Ten cable plugs in the end of an underwater housing must not work loose when a lead is tugged; depth itself pushes them home. One part should hold them all and come off quickly in the workshop, with the leads in place. It lies on a round boss of 31.6 mm, whose top centre is the origin, x up. The plugs stand on a 46 mm circle, 36° apart, the first at 18° from x. Their 13.8 mm collars end 0.1 mm below the boss's top, and 10 mm tails rise 8 mm from them. Fittings with 12 mm flanges stand at x = 9.5 and x = -4, y = 0. M3 threads are ready at x = -5, y = ±12.5. Make 3,000 a year, for sea water.

A flat plate over the collars does the job, since the load is only a tug on a lead. I cut it from 2 mm 5052 sheet by laser, which needs no tool at 3,000 a year, and anodise it.

The disc is 44 mm across, so its edge runs 1 mm inside the plugs' centres. Each 10.6 mm notch is therefore open outward: the plate goes on and off with all leads connected. Round the inner 130° of each tail it overlaps the collar by 1.6 mm. The corners between notches are rounded to 0.8 mm, to spare the leads.

A slot 13 mm wide in the middle clears both fittings' flanges by 0.5 mm, so they can stay in place. The narrowest web, between the slot's end and the two upper notches, is 2.5 mm. Two 3.4 mm holes take the M3 screws.

CAD program (FreeCAD, mm):

```python
"""Plug keeper. Lies over the collars of all plugs; the leads drop into its notches."""

import math
import FreeCAD as App
import Part
from FreeCAD import Vector

SIDES = (1, -1)  # port, starboard
CAP_FITTINGS = {"sensor": 9.5, "test": -4}
SOCKET_PCD = 46
SOCKETS = {"tether": -18, "charge": 18, **{(lead, s): s * (18 + 36 * k) for k, lead in enumerate(("lamp", "battery", "rear", "lift"), 1) for s in SIDES}}  # degrees from the top
TAIL_D = 10
KEEPER_D, KEEPER_T, KEEPER_SLOT, KEEPER_SCREWS = 44, 2, 13, [(-5, 12.5), (-5, -12.5)]


def polar(d, angle):
    return Vector(d / 2 * math.cos(math.radians(angle)), d / 2 * math.sin(math.radians(angle)), 0)


low, high = sorted(CAP_FITTINGS.values())
notch_r = TAIL_D / 2 + 0.3
fillet_r = 0.8

# Angle between a notch and the centres of the fillets at its mouth
center_r = KEEPER_D / 2 - fillet_r
spot_r = SOCKET_PCD / 2
half = math.degrees(math.acos((center_r**2 + spot_r**2 - (notch_r + fillet_r) ** 2) / (2 * center_r * spot_r)))
pitch = 360 / len(SOCKETS)

edges = []
for a in sorted(SOCKETS.values()):
    spot = polar(SOCKET_PCD, a)
    corners = []
    for angle in (a - half, a + half):
        center = polar(2 * center_r, angle)
        rim = polar(KEEPER_D, angle)
        wall = spot + (center - spot) * (notch_r / (notch_r + fillet_r))
        outward = (rim - center) + (wall - center)
        middle = center + outward * (fillet_r / outward.Length)
        corners.append((rim, middle, wall))
    (rim1, middle1, wall1), (rim2, middle2, wall2) = corners
    edges += [
        Part.Arc(rim1, middle1, wall1).toShape(),
        Part.Arc(wall1, polar(SOCKET_PCD - 2 * notch_r, a), wall2).toShape(),
        Part.Arc(wall2, middle2, rim2).toShape(),
        Part.Arc(rim2, polar(KEEPER_D, a + pitch / 2), polar(KEEPER_D, a + pitch - half)).toShape(),
    ]
plate = Part.Face(Part.Wire(edges)).extrude(Vector(0, 0, KEEPER_T))

r = KEEPER_SLOT / 2
slot = Part.Wire([
    Part.LineSegment(Vector(low, -r, 0), Vector(high, -r, 0)).toShape(),
    Part.Arc(Vector(high, -r, 0), Vector(high + r, 0, 0), Vector(high, r, 0)).toShape(),
    Part.LineSegment(Vector(high, r, 0), Vector(low, r, 0)).toShape(),
    Part.Arc(Vector(low, r, 0), Vector(low - r, 0, 0), Vector(low, -r, 0)).toShape(),
])
part = plate.cut(Part.Face(slot).extrude(Vector(0, 0, KEEPER_T)))
for x, y in KEEPER_SCREWS:
    part = part.cut(Part.makeCylinder(1.7, KEEPER_T, Vector(x, y, 0)))

result = part
Part.show(result)
```
